Where a robot's cable trunk leaves its connector box, it must be gripped and the hole closed round it. The trunk is a sleeved bundle, about 23 mm in diameter before it is gripped, leaving at right angles to the 2 mm sheet.

The hole in the sheet is 34 mm, because plugs have to pass it. So your part goes on afterwards, from the side, with the trunk in place. Two 4.5 mm holes in the sheet are yours to use: they lie 22 mm apart, on a line 22 mm behind the hole's centre. No gap may admit a 1 mm wire (IP40).

The grip should hold against a tug without cutting the jackets, and allow for bundles that vary a little. Each robot has one such trunk, and we build 400 robots a year.

The collar has to close round a trunk that is already there, so I split it into two jaws. One is the other turned over, so a single shape serves both. At 800 small pieces a year I have them sintered in PA12, without a mould. The nylon is kind to the jackets.

Each jaw is 20.6 mm wide, 50 mm long and 14 mm thick, with half of a 22 mm bore, which squeezes the bundle by about 1 mm. Together they measure 42 mm across and cover the 34 mm hole all round. The seam between them is 0.8 mm, too narrow for the 1 mm wire, and gives the jaws something to close.

Each jaw swings on one M4 screw in the sheet's holes. A cross hole, 16 mm ahead of the bore's centre, takes a long M4 screw that draws the two together, so the grip follows the bundle's real size. But the M4 screws have 0.5 mm of play in the jaws and as much in the sheet, so the trunk can push the jaws apart behind it, until the seam is 1.8 mm wide at the screws and lets the wire in. So draw up the long screw with the two fixing screws still loose, squeeze the jaws together behind the trunk with a clamp, and only then tighten the fixing screws. Afterwards the 1 mm wire must not enter the seam on either side of the trunk. The 14 mm thickness spreads the grip along the jackets. The outer corners are rounded by 2 mm.

The model, in CadQuery:

```python
"""Trunk collar."""

import cadquery as cq

CLEAR = {3: 3.4, 4: 4.5, 5: 5.5, 6: 6.6, 8: 9, 10: 11, 12: 13.5, 14: 15.5, 16: 17.5}
TRUNK_D = 22  # the collar's bore, which squeezes the sleeved bundle of nine cables and a hose a little
SEAM = 0.8
COLLAR, COLLAR_SCREWS, COLLAR_DROP, COLLAR_PINCH = (42, 14), 22, 22, 16  # width and thickness; fixing screws apart and behind the bore; pinch screw ahead of it

bore = TRUNK_D

width, thick = COLLAR
jaw = (
    cq.Workplane("XY")
    .box((width - SEAM) / 2, COLLAR_DROP + COLLAR_PINCH + 12, thick, centered=False)
    .translate((SEAM / 2, -COLLAR_DROP - 6, 0))
    .edges("|Z and >X")
    .fillet(2)
)
jaw = jaw.cut(cq.Workplane("XY").circle(bore / 2).extrude(thick))

fixing_screw = (
    cq.Workplane("XY")
    .center(COLLAR_SCREWS / 2, -COLLAR_DROP)
    .circle(CLEAR[4] / 2)
    .extrude(thick)
)
pinch_screw = (
    cq.Workplane("YZ")
    .center(COLLAR_PINCH, thick / 2)
    .circle(CLEAR[4] / 2)
    .extrude(width)
)

result = jaw.cut(fixing_screw).cut(pinch_screw)
```
